- Spacer through which a cantilevered patient couch stands on a turntable. One per machine, 250 a year.
- Datum: turntable axis and floor level; the couch lies toward −y.
- Below: steel wheel, top at −4 mm. Above: couch bed, underside at +16 mm.
- Eight M20 screws pass through: x = ±50 and ±125, y = −570 and −620. Cables rise at (0, −595) through a 40 mm duct.
- Load: about 8 kN down and 6.5 kN m tipping toward −y.
- Round it lies a floor disc, top at +2 mm, with an opening 528 mm wide at y = −529 (measured over its corners, which have a radius of 23 mm) that widens to 608 mm where it meets the rim, at y = −605; rim radius 677 mm. The opening must be filled level, as people step there.
- A cover hides the joint: inside half width about 205 mm at the front, inside of its front wall at y = −528, lower edge at +12 mm.

The part does two jobs: a solid packing under the couch and a level floor beside it. Making both from one S235 plate avoids loose fillers.

The plate is 20 mm thick, exactly the height between wheel and bed. Its full-height middle is 390 mm wide, so it stays inside the cover. On both sides it is milled down to 6 mm, which brings these aprons level with the disc at +2 mm and leaves 10 mm under the cover.

The outline is cut 3 mm inside the opening and follows the rim's 677 mm radius. Under the cover it ends straight, at y = −645.

Tipping presses on the rear edge at y = −645 and pulls on the screws 25 and 75 mm ahead of it. The front row takes 6.5 kN m / (4 × 83 mm) = about 20 kN a screw, which M20 bears easily. Holes are 22 mm for the screws and 40 mm for the cables.

CAD program (CadQuery, mm):

```python
"""Riser."""

import cadquery as cq


def grid(us, vs):
    return [(u, v) for u in us for v in vs]


CLEAR = {2: 2.4, 3: 3.4, 4: 4.5, 5: 5.5, 6: 6.6, 8: 9, 10: 11, 12: 13.5, 16: 17.5, 20: 22}  # ISO 273 medium
DISC_Z = (-4, 2)
DISC_R = 677
RISER_HALF = 195
RISER_BOLTS = grid((-125, -50, 50, 125), (-570, -620))
RISER_DUCT, DUCT_D = (0, -595), 40
RISER_APRON = [(262, -532, 20), (322, -645)]  # right half of the whole plate's outline, before the rim's radius trims it
BED_Z = (16, 46)

(top_x, top_y, corner_r), (foot_x, foot_y) = RISER_APRON
height = BED_Z[0] - DISC_Z[0]

rim = cq.Workplane("XY", origin=(0, 0, DISC_Z[0])).circle(DISC_R).extrude(height)

riser_steps = (
    cq.Workplane("XY", origin=(0, 0, DISC_Z[1]))
    .pushPoints([(side * (RISER_HALF + 315) / 2, (-665 - 500) / 2) for side in (-1, 1)])
    .rect(315 - RISER_HALF, 665 - 500)
    .extrude(BED_Z[0] - DISC_Z[1])
)

riser = (
    cq.Workplane("XY", origin=(0, 0, DISC_Z[0]))
    .polyline([(top_x, top_y), (foot_x, foot_y), (-foot_x, foot_y), (-top_x, top_y)])
    .close()
    .extrude(height)
    .edges("|Z and >Y")
    .fillet(corner_r)
    .intersect(rim)
    .cut(riser_steps)
    .faces(">Z")
    .workplane(origin=(0, 0, BED_Z[0]))
    .pushPoints(RISER_BOLTS)
    .hole(CLEAR[20])
    .faces(">Z")
    .workplane(origin=(0, 0, BED_Z[0]))
    .pushPoints([RISER_DUCT])
    .hole(DUCT_D)
)

result = riser
```
